A strong extension spring is hooked to a crank pin that makes full turns while the spring keeps its direction. Something must sit between hook and pin so that the hook does not saw at the pin.

- Datum: the pin's shoulder. The pin is 12 mm across, with 12.5 mm between shoulder and circlip.
- A bought dry bush, 12 x 14 x 12 mm, is pressed into the part.
- The hook is 7.5 mm wire, bent to 32 mm inside, and must slip over the part from the side.
- Its pull is 520 to 1,810 N, across the pin and centred between shoulder and circlip.
- 10,000 turns, no greasing, closed box with some condensation.
- Quantity: 2,000 a year.

The part is a small grooved wheel. The hook lies still in the groove while the pin turns in the bush, so the sliding happens where a bearing is. Bush pressure is 1,810 / (12 x 12) = 12.6 MPa.

At 30 mm across it passes through the 32 mm hook with 2 mm to spare. The groove is 8 mm wide with a round floor, so the 7.5 mm wire beds in it and cannot wander along the pin. Its floor is 18 mm across, which leaves 2 mm of steel round the bush. The rims are 6 mm high.

Width is 12 mm, equal to the bush, with 0.5 mm of float in all. It is turned from C45 bar in one holding: groove, reamed 14 mm bore and parting cut. Zinc plating protects it.

CAD program (CadQuery, mm):

```python
"""Spring sheave."""

import cadquery as cq

HUB_BORE = 14
CRANK_BUSH_L = 12
SHEAVE_D, SHEAVE_ROOT, SHEAVE_GROOVE = 30, 18, 8  # carries the closing spring's hook round the crank pin

groove = (
    cq.Workplane("XZ")
    .moveTo(SHEAVE_D / 2, CRANK_BUSH_L / 2)
    .slot2D(SHEAVE_D - SHEAVE_ROOT, SHEAVE_GROOVE)
    .revolve(360, (0, 0, 0), (0, 1, 0))
)

sheave = (
    cq.Workplane("XY")
    .circle(SHEAVE_D / 2)
    .circle(HUB_BORE / 2)
    .extrude(CRANK_BUSH_L)
    .cut(groove)
)

result = sheave
```
